A toy robot's left upper arm is split on a vertical plane, and this rear half joins shoulder to elbow; from the shoulder pivot x runs outward, y up and z ahead. The arm leaves the shoulder, a hollow ball in two halves, by a slot 17 mm wide from front to back. At the pivot it turns on a 5.7 mm post, braked by a 6 by 2 mm rubber ring whose far seat lies at z = -4.9, and stops on ribs at radii of 11.6 to 13.8 mm, set 3.05 mm outside lines at 55° and 115° from x. The elbow's axis runs along x through (8.5, -34): the forearm's hub there is 13.8 mm across and 10.8 mm wide, with 8 mm pins out to ±9.5 mm, an 8 by 1.5 mm friction ring at ±7.65 mm and an 8 mm thick neck that swings from straight down to 95° forward, while the forearm's end sweeps 10.5 mm from the axis. The front half's 5.6 mm boss at (7, -20.5) ends at z = -1 and takes a 2.6 by 8 mm tapping screw with a 4.9 mm head. A child may pull 10 N at the fingertips, 85 mm from the elbow; 100,000 a year.

The elbow can be trapped as the arm's two halves close, and the finished arm's eye as the shoulder's halves close, so this half is an open ABS shell with 1.5 mm walls and no slides. Round the elbow's pins it is solid, though, up to 4.65 mm thick: that sets the cooling time, and the barrel will sink unless the mould is gated there and packed until it has set.

At the shoulder it ends in half an eye 3.4 mm thick, which leaves 1.5 mm for the 2 mm ring and so squeezes it by a quarter. A tail on the eye, 6 mm wide and reaching 14 mm from the pivot, meets the stop ribs.

The elbow is half a barrel of 8.8 mm radius, clear of the forearm's sweep. Its grooves leave the 1.5 mm rings 1.15 mm, and that squeeze gives the friction. The slot's rear edge, 4.05 mm behind the seam, stops the straight arm.

That stop is the hard case: 10 N × 85 mm on a face about 7 mm from the axis is 121 N, pushing this half off the other. One screw, in a well at (7, -20.5), isn't near enough to the barrel, so the barrel's ends are bonded as well.

CAD program (build123d, mm):

```python
"""Upper arm back left."""

import math
from bisect import bisect
from functools import cache
from build123d import *

THIN = 1.5
DRAFT = 1
PIN_DRAFT = 0.6
SKIN_DRAFT = 2.5  # of sculpted shells, at the seam
FACE_DRAFT = 2.5  # of the flat faces of round parts that lie in the seam
PLAY = 0.15  # a side, in moulded bearings
FIT = 0.05  # a side, between pieces that are set in each other
SECTIONS = 18  # of a sculpted shell
REACH = 45  # past the top of any half shell
SCREW = (2.6, 8, 4.9, 2.2, 2.05, 5.6)
WELL_FLOOR = 1.6
NEST = 1  # how far a boss enters the well opposite
RING_GROOVE = 1.9
ELBOW_RING, ELBOW_GAP = 8, 1.15  # two run dry in each elbow, 37 N each: 90 N mm at a friction of 0.3, against 13 of the forearm's weight
ELBOW_RANGE = (0, 95)
PIVOT_R, PIVOT_T = 7.5, 3.4  # the upper arm's eye in the ball
LIFT_TAIL = (14, 3, 70)  # a lever on the eye, which ends the lift: length, half width, direction
ELBOW = (8.5, -34)
ELBOW_R, ELBOW_HALF = 8.8, 11.5
ELBOW_NOTCH = 4  # in the rim of its cap, above and below the axis
ELBOW_RING_AT, ELBOW_PIN = 7.65, 9.5  # from the link's middle plane
BICEP = ((-30.5, 3.5, 13.5, 5, 5, 0.1), (-28.5, 0, 16.8, 8, 8, 0.1), (-25, -2, 18.5, 9.6, 9.6, 0.1), (-21, -2.8, 18, 9.2, 9.2, 0.1), (-16, -3.5, 15.8, 8, 8, 0.15),
         (-11, -3.8, 12, 7, 7, 0.15), (-8, -3, 8.5, 5, 5, 0.1), (-6.6, -0.5, 5, 1.8, 1.8, 0.1))
BICEP_BAND = -24.5
ARM_SCREWS = [(7, -20.5, -1)]
LINK_HALF = 5.4
LINK_NECK = 4


def sin(degrees):
    return math.sin(math.radians(degrees))


def cos(degrees):
    return math.cos(math.radians(degrees))


def tan(degrees):
    return math.tan(math.radians(degrees))


def polar(radius, degrees, about=(0, 0)):
    return about[0] + radius * cos(degrees), about[1] + radius * sin(degrees)


def flipped(points):
    return [(-x, *rest) for x, *rest in reversed(points)]


def path(points, radius=0, grow=0.0, closed=True):
    """Edges through corners (x, y) or (x, y, radius), set off to the outside (or the right) by grow."""
    spots = [Vector(*p[:2]) for p in points]
    sense = math.copysign(1, sum(a.cross(b).Z for a, b in zip(spots, spots[1:] + spots[:1]))) if closed else 1
    corners = []
    for k, spot in enumerate(spots):
        come, go = (spot - spots[k - 1]).normalized(), (spots[(k + 1) % len(spots)] - spot).normalized()
        if not closed:
            come, go = go if k == 0 else come, come if k == len(spots) - 1 else go
        out = Vector(come.Y + go.Y, -come.X - go.X) * sense / (1 + come.dot(go))
        turn, r = math.atan2(come.cross(go).Z, come.dot(go)), points[k][2] if len(points[k]) > 2 else radius
        r = max(r + grow * sense * math.copysign(1, turn), 0) if r and abs(turn) > 0.01 else 0
        at, run = spot + out * grow, r * math.tan(abs(turn) / 2)
        corners.append((at - come * run, at + (go - come).normalized() * r * (1 / math.cos(turn / 2) - 1) if r else None, at + go * run))
    edges = []
    for k, (start, middle, end) in enumerate(corners):
        if middle is not None:
            edges.append(Edge.make_three_point_arc(start, middle, end))
        if (closed or k < len(corners) - 1) and (corners[(k + 1) % len(corners)][0] - end).length > 1e-5:
            edges.append(Edge.make_line(end, corners[(k + 1) % len(corners)][0]))
    return edges


def outline(points, radius=0, grow=0.0):
    clockwise = sum(a[0] * b[1] - a[1] * b[0] for a, b in zip(points, [*points[1:], points[0]])) < 0
    face = Face(Wire(path(points[::-1] if clockwise else points, radius, grow)))
    return face if face.normal_at().Z > 0 else Face(Wire(path(points if clockwise else points[::-1], radius, grow)))


def oblong(x0, x1, y0, y1):
    return [(x0, y0), (x1, y0), (x1, y1), (x0, y1)]


def prism(face, z0, z1, draft=0.0):
    """The face as it stands at z0, drawn out to z1; draft narrows it on the way."""
    rise = (0, 0, abs(z1 - z0))
    solid = Solid.extrude_taper(face, rise, draft) if draft else Solid.extrude(face, rise)
    return Pos(0, 0, z0) * (solid if z1 > z0 else solid.mirror(Plane.XY))


def cone(x, y, d, z0, z1, draft=PIN_DRAFT):
    """A round of diameter d at z0 that runs to z1; draft narrows it on the way."""
    at, length = Plane((x, y, z0), x_dir=(0.6, 0.8, 0), z_dir=(0, 0, z1 - z0)), abs(z1 - z0)
    return Solid.make_cone(d / 2, d / 2 - length * tan(draft), length, at) if draft else Solid.make_cylinder(d / 2, length, at)


def turned(profile, axis=Axis.Z, inset=0.0):
    """A round body from rising corners (along the axis, radius, corner radius). Where the axis lies in the seam, its flat faces get draft."""
    points, lying = [list(point) for point in profile], abs(axis.direction.Z) < 0.5
    for a, b in zip(points, points[1:]):
        if lying and a[0] == b[0]:
            max(a, b, key=lambda point: point[1])[0] += (b[1] - a[1]) * tan(FACE_DRAFT)
    ends = []
    for (at, radius, *corner), way in ((points[0], -1), (points[-1], 1)):
        domed = lying and radius - sum(corner) > 3
        at += way * domed * (radius - 1) * tan(FACE_DRAFT)
        ends.append([(at, -inset), (at, 1)] if domed else [(at, -inset)])
    across = axis.direction.cross(Vector(0, 0, 1)) if lying else Vector(0.6, 0.8, 0)
    plane = Plane(axis.position, x_dir=axis.direction, z_dir=across.rotate(Axis((0, 0, 0), axis.direction), 80))
    return Solid.revolve(plane * outline([*ends[0], *points, *ends[1][::-1]], grow=-inset), 360, axis)


def far_side(side, level=0.0):
    """All that lies beyond the seam."""
    return Solid.make_box(900, 900, 200, Plane((-450, -450, level - 200 * (side > 0))))


def eased(rows, count):
    """Rows at even steps, on curves that pass through the given ones and never overshoot them."""
    steps = [math.hypot(b[0] - a[0], max(abs(v - u) for u, v in zip(a[1:4], b[1:4]))) for a, b in zip(rows, rows[1:])]
    rates = [[(v - u) / h for u, v in zip(a, b)] for a, b, h in zip(rows, rows[1:], steps)]
    slopes = [rates[0], *([2 * p * q / (p + q) if p * q > 0 else 0 for p, q in zip(a, b)] for a, b in zip(rates, rates[1:])), rates[-1]]
    out = []
    for i in range(count):
        s, k = i * sum(steps) / (count - 1), 0
        while k < len(steps) - 1 and s > steps[k]:
            s, k = s - steps[k], k + 1
        t, h = s / steps[k], steps[k]
        out.append([(1 + 2 * t) * (1 - t) ** 2 * a + t * (1 - t) ** 2 * h * p + t * t * (3 - 2 * t) * b + t * t * (t - 1) * h * q for a, b, p, q in zip(rows[k], rows[k + 1], slopes[k], slopes[k + 1])])
    return out


def set_in(rows, inset):
    """The rows of the surface that lies inset under the given one."""
    lines = []
    for column, way in ((1, -1), (2, 1), (3, 1)):
        ahead = [Vector(b[0] - a[0], b[column] - a[column]).normalized() for a, b in zip(rows[:1] + rows, rows[1:] + rows[-1:])]
        lines.append([(row[0] + inset * way * d.Y, row[column] - inset * way * d.X) for row, d in zip(rows, ahead)])

    def read(line, at):
        k = min(max(bisect([p[0] for p in line], at), 1), len(line) - 1)
        (t0, v0), (t1, v1) = line[k - 1:k + 1]
        return v0 + (v1 - v0) * min(max((at - t0) / (t1 - t0), 0), 1)

    return [(at, read(lines[0], at), read(lines[1], at), high, *row[4:]) for (at, high), row in zip(lines[2], rows)]


def arch(fullness, past):
    """Poles of a half section of unit size, each end from an ellipse (0) to nearly square (1), run on past the seam."""
    left, right = ([r + (s - r) * full for r, s in zip((1, 1 + 0.45j, 0.77 + 0.9j, 0.29 + 1.2j), (1, 1 + 1.015j, 1 + 1.015j, 1 + 1.015j))] for full in fullness)
    poles = right + [-p.conjugate() for p in reversed(left)]
    for t in (1 + past, (1 + 2 * past) / (1 + past)):
        longer = []
        while poles:
            longer.append(poles[0])
            poles = [p + (q - p) * t for p, q in zip(poles, poles[1:])]
        poles = longer[::-1]
    return poles


@cache
def skin(rows, side, inset=0.0):
    """A smooth body through rows (Y, X from, X to, height above the seam, below it, fullness above, below): the half on that side, or all of it for side 0."""
    rows = [(*r[:3], r[3 + (side < 0)], r[-1 if side < 0 else 5]) for r in rows]
    fine = eased([(*r[:4], *(r[4] if isinstance(r[4], tuple) else (r[4], r[4]))) for r in rows], 4 * SECTIONS + 1)
    wires = []
    for y, a, b, high, *full in (set_in(fine, inset) if inset else fine)[::4]:
        half, lean = (b - a) / 2, high * tan(SKIN_DRAFT)
        poles = [((a + b) / 2 + p.real * (half - lean * p.imag), y, (side or 1) * high * p.imag) for p in arch(full, abs(side) * (0.02 + 0.004 * inset))]
        back = [poles[-1], ((a + b) / 2, y, -side * (half + 2 * inset + 4)), poles[0]] if side else [(x, y, -z) for x, y, z in reversed(poles)]
        wires.append(Wire([Edge.make_bezier(*poles), Edge.make_bezier(*back)]))
    return Solid.make_loft(wires)


def half_shell(body, room, side, inside=()):
    """The half of a body on that side, less its room; ribs and bosses stay standing in the room, and may reach past the seam."""
    beyond = far_side(side)
    shell = body.cut(beyond).cut(room.cut(*inside) if inside else room)
    proud = [piece.cut(far_side(-side)) for piece in inside if min(side * corner.Z for corner in piece.vertices()) < -0.01]
    return shell.fuse(*proud) if proud else shell


def raised(body, faces, side, end=REACH):
    """Panels with these outlines that reach up to a larger body. On a steep flank they end at a level, which leaves no feather edge."""
    return [piece for face in faces for piece in prism(face, -0.3 * side, side * end, DRAFT / 1.5).intersect(body).solids()]


def rib(points, end, side, draft=PIN_DRAFT):
    """A rib with this outline at its free end, which grows toward the shell on that side."""
    return prism(outline(points, grow=abs(side * REACH - end) * tan(draft)), side * REACH, end, draft)


def wells(joints, side, screw=SCREW):
    return [cone(x, y, screw[5] + 2.6, level - side * NEST, side * REACH, -PIN_DRAFT) for x, y, level in joints]


def well_bores(joints, side, screw=SCREW):
    """What is taken out of the wells: the nest for the boss, the screw's hole, and the room for its head."""
    nest, hole, head = screw[5] / 2 + 0.1, screw[0] / 2 + 0.15, screw[2] / 2 + 0.25
    profile = [(-NEST - 0.5, nest + 0.25), (0, nest), (0, hole), (WELL_FLOOR, hole), (WELL_FLOOR, head), (2 * REACH, head + 2 * REACH * tan(PIN_DRAFT))]
    return [turned(profile, Axis((x, y, level), (0, 0, side))) for x, y, level in joints]


def across(points, x0, x1, radius=0, draft=0.0):
    """A prism along X with corners (Y, Z)."""
    return Plane.YZ * prism(outline(points, radius), x0, x1, draft)


ELBOW_AXIS = Axis((*ELBOW, 0), (1, 0, 0))


def upper_arm_room(side, less=0.0):
    """On each side of the link's hub, a bearing with a groove for its friction ring."""
    wide, pin, groove, cheek = ELBOW_R - 1.6 + less, ELBOW_RING / 2 + PLAY, ELBOW_RING / 2 + ELBOW_GAP, LINK_HALF + 0.35
    near, far = (ELBOW_RING_AT + way * RING_GROOVE / 2 for way in (-1, 1))
    half = [(cheek, wide), (cheek, pin), (near, pin), (near, groove), (far, groove), (far, pin), (ELBOW_PIN + 0.3, pin)]
    barrel = turned([*flipped(half), *half], ELBOW_AXIS)
    return barrel.fuse(skin(BICEP, side, THIN - less) - rib(oblong(-10, 30, -40, ELBOW[1] + ELBOW_R - 0.4 - less), -2 * side, side))


def elbow_slot():
    """Its ends stop the elbow link."""
    low, high = (180 - angle for angle in ELBOW_RANGE)
    gap, far = LINK_NECK + FIT, ELBOW_R + 3
    ends = [polar(far, low, polar(gap, low + 90)), polar(gap, low + 90), polar(gap, high - 90), polar(far, high, polar(gap, high - 90)), polar(2 * far, (low + high) / 2)]
    return Pos(*ELBOW) * across(ends, -LINK_HALF - 0.25, LINK_HALF + 0.25)


def upper_arm(side, inside):
    (length, half, angle), top = LIFT_TAIL, side * PIVOT_T
    tail = Rot(0, 0, angle) * prism(outline(oblong(0, length, -half, half), 0.4), 0, top, PIN_DRAFT)
    eye = cone(0, 0, 2 * PIVOT_R, 0, top) + tail + prism(outline([(-2.5, -9), (7, -9), (5, -4), (-2.5, -4)]), 0, top, PIN_DRAFT)
    barrel = turned([(-ELBOW_HALF, ELBOW_R, 1), (ELBOW_HALF - 2.5, ELBOW_R), (ELBOW_HALF - 2.2, ELBOW_R - 0.3), (ELBOW_HALF - 1.9, ELBOW_R), (ELBOW_HALF + 0.3, ELBOW_R - 0.5, 1.5), (ELBOW_HALF + 0.7, 5),
                     (ELBOW_HALF + 1.1, 4.6)], ELBOW_AXIS)
    band = raised(skin(BICEP, side, -0.4), [outline(oblong(-6, 23, BICEP_BAND - 1.6, BICEP_BAND))], side)
    shell = half_shell(skin(BICEP, side).fuse(*band).fuse(barrel, eye), upper_arm_room(side), side, inside)
    notches = [Pos(*ELBOW) * prism(outline(oblong(ELBOW_HALF - 1.4, ELBOW_HALF + 2, y - 0.7, y + 0.7)), side * 6.2, side * 10) for y in (-ELBOW_NOTCH, ELBOW_NOTCH)]
    return shell.cut(elbow_slot(), cone(0, 0, SCREW[5] + 0.1 + 2 * PLAY, -5, 5, 0), *notches)


@cache
def make_upper_arm_back_left():
    with BuildPart() as arm:
        add(upper_arm(-1, wells(ARM_SCREWS, -1)))
        add(well_bores(ARM_SCREWS, -1), mode=Mode.SUBTRACT)
    return arm.part


result = make_upper_arm_back_left()
```
